The upper deck of a small quadcopter carries a 75 mm long battery under 20 mm straps, which pulls on it with up to 20 N; cost matters, and 2,000 are needed a year. From the craft's centre (x left, y aft), it rests on 4.5 mm posts with M3 threads at (±25.2, ±19.4) and (±16, ±67.5), takes 4.2 mm press-nut shanks at (±16, -35.5), 2 x 4 mm camera-cage tabs at (±12.5, -62) and M2 screws at (±10.6, -26), and must lift off over a soldered battery socket of 15.6 x 9.6 mm and its 15.9 x 9.9 mm seat, both at (0, -25). An action-camera mount is screwed on at the two front posts and the press nuts, and propeller tips pass at deck height on circles of 64.7 mm radius about (±87.5, ±67.5).

Phenolic laminate, 2.5 mm thick, keeps the cost down and is routed without tooling. With 20 N midway between the centre and rear posts, 48 mm apart, about 20 mm of net width sees some 12 MPa, against roughly 100.

The outline shrinks to eyes of 3.6 mm radius round the posts and hollows between them, which leaves 3.2 mm to the blade tips. Six post holes are countersunk so that the battery lies flat. The front two are plain, since the camera mount's screws pass there.

Slots of 23 x 3 mm at x = ±15.2 take the front strap, and the windows behind them, with inner edges at x = ±13.6, take the rear one. The socket's window is 16.4 mm wide and opens into a wider one behind it, so the deck lifts off with the leads in place. Further windows lighten the plate, with corners of 1.1 mm for a 2 mm cutter. The tab slots have relieved ends, so that square tabs seat fully; these reliefs are 1.7 mm wide and need a 1.5 mm cutter.

The part in FreeCAD (millimetres):

```python
"""Top plate."""

import math

import FreeCAD as App
import Part
from FreeCAD import Vector

MOTOR_Y = 67.5
PLATE_T = 2.5
CHEEK_T = 2
CENTRE_POST_X, CENTRE_POST_Y = 25.2, 19.4
END_POST_X, END_POST_Y = 16, MOTOR_Y
SINK_D = 5.9
M3_HOLE = 3.2
M2_HOLE = 2.2
CORNER_R = 1.1  # windows keep the router's radius
EYE_R = 3.6
WAIST_X, FLANK = 22.6, (21, 43)
TOP_TAIL_Y, TOP_NOSE_Y = 68.7, -62
STRAP_SLOT_X, STRAP_SLOT_L, STRAP_SLOT_W = 15.2, 23, 3  # for 20 mm battery straps
STRAP_WINDOW = [(13.6, 20.2), (21, 25.6), (16.4, 46.5), (13.6, 46.5)]
SIDE_VENT = [(7.2, -5.6), (7.2, 5.6), (3.6, 1.8), (3.6, -1.8)]
LEAD_WINDOW = [(-13, -19.3), (13, -19.3), (0, -9)]
SHIELD_WINDOW = [(0, 9), (7.2, 16), (7.2, 33.5), (0, 23.5), (-7.2, 33.5), (-7.2, 16)]
TAIL_VENT = [(0, 30.8), (7.4, 39.6), (-7.4, 39.6)]
TAIL_OVAL_Y, TAIL_OVAL, TAIL_SLOT_Y, TAIL_SLOT = 46.5, (13, 7), (55.2, 60), (13, 2.4)
CAGE_W = 23
TAB_PLAY = 0.05
RELIEF_D = 1.7
TOP_TAB_Y = -62
TOP_TAB_L = 4
MOUNT_PITCH = 2 * END_POST_X
MOUNT_Y = -END_POST_Y + MOUNT_PITCH / 2
PRESS_NUT_SHANK = 4.2
SOCKET_Y = -25
SOCKET_WINDOW = (16.4, 10.4)
HOLDER_SCREW_X = 10.6
HOLDER_SCREW_Y = -1
SIDES = (1, -1)
CORNERS = {"front left": (1, -1), "front right": (-1, -1), "rear right": (-1, 1), "rear left": (1, 1)}
CENTRE_POSTS = [(x * CENTRE_POST_X, y * CENTRE_POST_Y) for x, y in CORNERS.values()]
END_POSTS = [(x * END_POST_X, y * END_POST_Y) for x, y in CORNERS.values()]
MOUNT_REAR_SCREWS = [(x * END_POST_X, MOUNT_Y + MOUNT_PITCH / 2) for x in SIDES]
HOLDER_SCREWS = [(x * HOLDER_SCREW_X, SOCKET_Y + HOLDER_SCREW_Y) for x in SIDES]


def flipped(points, sx):
    return [(sx * x, y) for x, y in points]


def line(a, b):
    return Part.LineSegment(a, b).toShape()


def arc(a, through, b):
    return Part.Arc(a, through, b).toShape()


def window(points, radius=CORNER_R):
    """A polygon with round corners."""
    points = [Vector(*p) for p in points]
    corners = []
    for before, p, after in zip(points[-1:] + points[:-1], points, points[1:] + points[:1]):
        u, v = (before - p).normalize(), (after - p).normalize()
        half = u.getAngle(v) / 2
        reach = radius / math.tan(half)
        middle = p + (u + v).normalize() * (radius / math.sin(half) - radius)
        corners.append((p + u * reach, middle, p + v * reach))
    edges = []
    for corner, following in zip(corners, corners[1:] + corners[:1]):
        edges += [arc(*corner), line(corner[2], following[0])]
    return Part.Face(Part.Wire(edges))


def slot(x, y, length, width, rotation=0):
    r = width / 2
    c = length / 2 - r
    face = Part.Face(Part.Wire([
        line(Vector(-c, -r), Vector(c, -r)),
        arc(Vector(c, -r), Vector(c + r, 0), Vector(c, r)),
        line(Vector(c, r), Vector(-c, r)),
        arc(Vector(-c, r), Vector(-c - r, 0), Vector(-c, -r))]))
    face.Placement = App.Placement(Vector(x, y, 0), App.Rotation(Vector(0, 0, 1), rotation))
    return face


def scalloped(radius, stations):
    """An outline, anticlockwise, of round eyes (centre, through): a hollow arc runs from each eye through a point to the next, tangent to both."""
    def scallop(a, through, b):
        middle, out = (a + b) * 0.5, Vector(b.y - a.y, a.x - b.x, 0).normalize()
        near, far = 0, 5000
        for _ in range(60):
            half = (near + far) / 2
            centre = middle + out * half
            near, far = (half, far) if (centre - a).Length - radius > (centre - through).Length else (near, half)
        return a + (centre - a).normalize() * radius, through, b + (centre - b).normalize() * radius

    next_stations = stations[1:] + stations[:1]
    arcs = [scallop(Vector(*a), Vector(*through), Vector(*b)) for (a, through), (b, _) in zip(stations, next_stations)]
    edges = []
    for hollow, following, (eye, _) in zip(arcs, arcs[1:] + arcs[:1], next_stations):
        eye = Vector(*eye)
        start, end = hollow[2], following[0]
        outward = ((start - eye) + (end - eye)).normalize()
        edges += [arc(*hollow), arc(start, eye + outward * radius, end)]
    return Part.Face(Part.Wire(edges))


def tab_slots(y, length):
    """A dog-bone slot for each cheek's tab."""
    w, h, r = (CHEEK_T + TAB_PLAY) / 2, (length + TAB_PLAY) / 2, RELIEF_D / 2
    slots = []
    for side in SIDES:
        face = Part.Face(Part.Wire([
            line(Vector(-w, -h), Vector(w, -h)),
            arc(Vector(w, -h), Vector(w + r, -h + r), Vector(w, -h + 2 * r)),
            line(Vector(w, -h + 2 * r), Vector(w, h - 2 * r)),
            arc(Vector(w, h - 2 * r), Vector(w + r, h - r), Vector(w, h)),
            line(Vector(w, h), Vector(-w, h)),
            arc(Vector(-w, h), Vector(-w - r, h - r), Vector(-w, h - 2 * r)),
            line(Vector(-w, h - 2 * r), Vector(-w, -h + 2 * r)),
            arc(Vector(-w, -h + 2 * r), Vector(-w - r, -h + r), Vector(-w, -h))]))
        face.translate(Vector(side * (CAGE_W + CHEEK_T) / 2, y, 0))
        slots.append(face)
    return slots


def deck_outline(nose_y, tail_y):
    """The plate's waisted outline, with an eye at each post."""
    front_left, front_right, rear_right, rear_left = END_POSTS
    left_fore, right_fore, right_aft, left_aft = CENTRE_POSTS
    return scalloped(EYE_R, [
        (front_left, (FLANK[0], -FLANK[1])), (left_fore, (WAIST_X, 0)), (left_aft, FLANK), (rear_left, (0, tail_y)),
        (rear_right, (-FLANK[0], FLANK[1])), (right_aft, (-WAIST_X, 0)), (right_fore, (-FLANK[0], -FLANK[1])), (front_right, (0, nose_y))])


def holes(points, diameter):
    return [Part.makeCylinder(diameter / 2, PLATE_T, Vector(x, y, 0)) for x, y in points]


plate = deck_outline(TOP_NOSE_Y, TOP_TAIL_Y).extrude(Vector(0, 0, PLATE_T))

openings = [slot(x * STRAP_SLOT_X, 0, STRAP_SLOT_L, STRAP_SLOT_W, rotation=90) for x in SIDES]
for points in (LEAD_WINDOW, SHIELD_WINDOW, TAIL_VENT, *[flipped(w, x) for w in (STRAP_WINDOW, SIDE_VENT) for x in SIDES]):
    openings.append(window(points))
openings.append(slot(0, TAIL_OVAL_Y, *TAIL_OVAL))
openings += [slot(0, y, *TAIL_SLOT) for y in TAIL_SLOT_Y]
# The battery socket passes through, so that the plate lifts off with the leads in place; this opens into the lead window
front, back = SOCKET_Y - SOCKET_WINDOW[1] / 2, LEAD_WINDOW[0][1] + 2 * CORNER_R
socket_x = SOCKET_WINDOW[0] / 2
openings.append(window([(-socket_x, front), (socket_x, front), (socket_x, back), (-socket_x, back)]))
openings += tab_slots(TOP_TAB_Y, TOP_TAB_L)
for opening in openings:
    plate = plate.cut(opening.extrude(Vector(0, 0, PLATE_T)))

cutters = holes(CENTRE_POSTS + END_POSTS, M3_HOLE)
cutters += holes(MOUNT_REAR_SCREWS, PRESS_NUT_SHANK)
cutters += holes(HOLDER_SCREWS, M2_HOLE)
# 90 degree countersinks
for x, y in CENTRE_POSTS + END_POSTS[2:]:
    cutters.append(Part.makeCone(0, SINK_D / 2, SINK_D / 2, Vector(x, y, PLATE_T - SINK_D / 2)))
for cutter in cutters:
    plate = plate.cut(cutter)

result = plate
Part.show(result)
```
